This cross wall stiffens a small boat's formed ASA hull and carries the ends of three equipment trays.

Datum: centreline at ground level; y sideways, z up, in mm. The hull's outer skin has corners at (32, 20), (105, 66), (147, 55), (250, 58) and (258, 165), the same on both sides. They are rounded, so the skin passes up to 4 mm inside or outside these points. It is 3 thick, and its inner face scatters by about a millimetre. The wall is glued to it.

Two battery trays fix to the front face at y ±162 and ±212, z 108, with M4 screws. At 3 g each tray end brings 44 N. An electronics tray 180 wide crosses over the wall with its sheet at z 168 to 170, and fixes at y ±75, z 154, with 15 N. Leads and air must pass through the middle. Bilge water must pass at the hull's three low lines. 150 a year, damp.

A flat plate cut to the hull's section does this, and a router cuts it from sheet without a mould. A laser won't do: it melts and chars the edge of ABS this thick, and the fumes contain hydrogen cyanide. ABS takes the same glue as the ASA hull.

The screws decide the thickness. They need threads that can be undone, so I melt in M4 inserts 6 mm long, in 5.6 mm holes, and make the plate 6 mm.

The hull's inner face isn't exact, so the edge stops 1.5 mm short of it and glue fills the gap. Four short feet, two at the bottom and two at the top corners, reach the wall and set that gap.

The top lies at z 176. A notch 184 mm wide goes down to z 165, which leaves the electronics tray 2 mm on each side and 3 below. A 170 x 78 mm opening passes leads and air. Notches of R12 at the keel and both sponsons let the water through. Slots and round holes beside them take out weight, clear of the inserts.

CAD program (CadQuery, mm):

```python
"""Middle bulkhead."""

import math
import cadquery as cq

SIDES = (-1, 1)  # port, starboard
GLUE = 0.2
INSERT_HOLE = {3: 4, 4: 5.6, 5: 6.4, 6: 8}
WALL = 3
JOINT_Z = 182
HALF_BEAM, BEAM_X, SIDE_R = 259, 590, 1220
BAND_Z = 165
HULL_LINES = [  # x, then chine, sponson keel, tunnel crest, edge of the keel flat
    (0, (96, 150), (78, 146), (48, 160), (10, 158)),
    (74, (137, 118), (119, 110), (70, 118), (12, 92)),
    (150, (168, 107), (146, 79), (86, 98), (15, 54)),
    (250, (204, 99), (170, 56), (100, 80), (22, 29)),
    (370, (233, 87), (176, 49), (105, 69), (32, 20)),
    (500, (246, 72), (173, 50), (105, 66), (32, 20)),
    (640, (250, 62), (166, 53), (105, 66), (32, 20)),
    (800, (250, 58), (146, 55), (105, 66), (32, 20)),
    (1085, (249, 55), (146, 54), (105, 66), (32, 20))]
HULL_BLENDS = (3, 10, 7, 18, 7)
KEEL_Z = HULL_LINES[-1][4][1]
BULKHEAD_X, BULKHEAD_T, BULKHEAD_TOP, LIMBER_D = 780, 6, 176, 24
BULKHEAD_GAP, BULKHEAD_FOOT, BULKHEAD_FOOT_Y = 1.5, 24, 60  # the glue line takes up the scatter of the formed wall
BULKHEAD_SLOT, BULKHEAD_EYE = ((168, 143), (132, 36)), ((118, 98), 32)  # lightening holes: place, size
BATTERY_Y = 187
BATTERY_TRAY_Z = 92
TRAY_BOLT_Z = 16
BATTERY_TRAY_BOLTS = (-25, 25)
POWER_TRAY = (260, 180)
POWER_Z = 170
POWER_BOLTS = (-75, 75)

BATTERY_BOLTS = [(s * BATTERY_Y + y, BATTERY_TRAY_Z + TRAY_BOLT_Z) for s in SIDES for y in BATTERY_TRAY_BOLTS]
BULKHEAD_BOLTS = BATTERY_BOLTS + [(y, POWER_Z - TRAY_BOLT_Z) for y in POWER_BOLTS]


def both_sides(y, z):
    return [(s * y, z) for s in SIDES]


def half_beam(x):
    return HALF_BEAM - SIDE_R + math.sqrt(SIDE_R ** 2 - min(x - BEAM_X, 0) ** 2)


def faired(table, x):
    """Where each line of the table passes the station x, on a smooth curve through its rows."""
    xs = [row[0] for row in table]
    k = min(sum(a <= x for a in xs) - 1, len(xs) - 2)
    h = xs[k + 1] - xs[k]
    t, out = (x - xs[k]) / h, []
    for line in list(zip(*table))[1:]:
        p = [cq.Vector(a, *b) for a, b in zip(xs, line)]
        steps = [b - a for a, b in zip(p, p[1:])]
        pairs = list(zip(steps[:1] + steps, steps + steps[-1:]))[k:k + 2]
        m0, m1 = (
            cq.Vector(*((u / a.x * b.x + v / b.x * a.x) / (a.x + b.x) if u and v else 0
                        for u, v in zip(a.toTuple(), b.toTuple()))) * h
            for a, b in pairs)
        out.append(p[k] * ((1 + 2 * t) * (1 - t) ** 2) + m0 * (t * (1 - t) ** 2)
                   + p[k + 1] * (t * t * (3 - 2 * t)) + m1 * (t * t * (t - 1)))
    return out


def blended(half, blends):
    """A whole frame from its starboard half, with the start and end of the blend beside each corner."""
    corners = half + [cq.Vector(p.x, -p.y, p.z) for p in half[::-1]]
    inner = []
    for a, v, b, s in zip(corners, corners[1:], corners[2:], blends + blends[::-1]):
        inner += [v + (a - v).normalized() * s, v, v + (b - v).normalized() * s]
    return [corners[0], *inner, corners[-1]]


def hull_frame(x):
    top = cq.Vector(x, half_beam(x) + 0.5, JOINT_Z + 10)
    band = cq.Vector(x, half_beam(x) - 0.8, BAND_Z)
    return blended([top, band, *faired(HULL_LINES, x)], HULL_BLENDS)[::-1]


def frame_points(x, inset):
    """The frame at x, moved in by inset square to the skin."""
    here, out = hull_frame(x), []
    for k, (p, q) in enumerate(zip(here, hull_frame(x + 0.1))):
        run = (q - p) * (1 / 0.1)
        a, b = (run.cross(here[j] - here[j - 1]).normalized() for j in (max(k, 1), min(k + 1, len(here) - 1)))
        shift = (a + b) * (inset / (1 + a.dot(b)))
        moved = p + shift - run * shift.x
        out.append((moved.y, moved.z))
    return out


def station(x, inset, thick):
    p = frame_points(x, inset)
    outline = cq.Workplane("YZ", origin=(x, 0, 0)).moveTo(*p[0])
    for k in range(0, len(p) - 2, 3):
        outline = outline.lineTo(*p[k + 1]).bezier(p[k + 2:k + 4], includeCurrent=True)
    return outline.lineTo(*p[-1]).close().extrude(thick)


def rounded_block(x, z, width, height, r, thick):
    return (
        cq.Workplane("YZ", origin=(x, 0, z))
        .rect(width, height)
        .extrude(thick)
        .edges("|X")
        .fillet(r)
    )


x, thick = BULKHEAD_X, BULKHEAD_T
sponson = faired(HULL_LINES, x)[1]

# four short feet set the glue line
wall = (
    cq.Workplane("YZ", origin=(x, 0, 0))
    .pushPoints(both_sides(BULKHEAD_FOOT_Y, 0))
    .rect(BULKHEAD_FOOT, BULKHEAD_TOP)
    .extrude(thick)
    .union(
        cq.Workplane("YZ", origin=(x, 0, BULKHEAD_TOP))
        .rect(3 * HALF_BEAM, BULKHEAD_FOOT)
        .extrude(thick)
    )
    .intersect(station(x, WALL + GLUE / 2, thick))
    .union(station(x, WALL + BULKHEAD_GAP, thick))
    .cut(
        cq.Workplane("XY", origin=(x, 0, BULKHEAD_TOP))
        .box(4 * thick, 3 * HALF_BEAM, 50, centered=(True, True, False))
    )
)

wall = (
    wall
    # limber holes
    .pushPoints([(0, KEEL_Z + WALL)] + both_sides(sponson.y, sponson.z + WALL))
    .circle(LIMBER_D / 2)
    .cutBlind(thick)
    .pushPoints(both_sides(*BULKHEAD_SLOT[0]))
    .slot2D(*BULKHEAD_SLOT[1])
    .cutBlind(thick)
    .pushPoints(both_sides(*BULKHEAD_EYE[0]))
    .circle(BULKHEAD_EYE[1] / 2)
    .cutBlind(thick)
    # way for leads and air
    .cut(rounded_block(x, 100, 170, 78, 36, thick))
    # the power tray lies in this notch
    .cut(rounded_block(x, BULKHEAD_TOP, POWER_TRAY[1] + 4, 2 * (BULKHEAD_TOP - POWER_Z + 5), 3, thick))
    .pushPoints(BULKHEAD_BOLTS)
    .circle(INSERT_HOLE[4] / 2)
    .cutBlind(thick)
)

result = wall
```
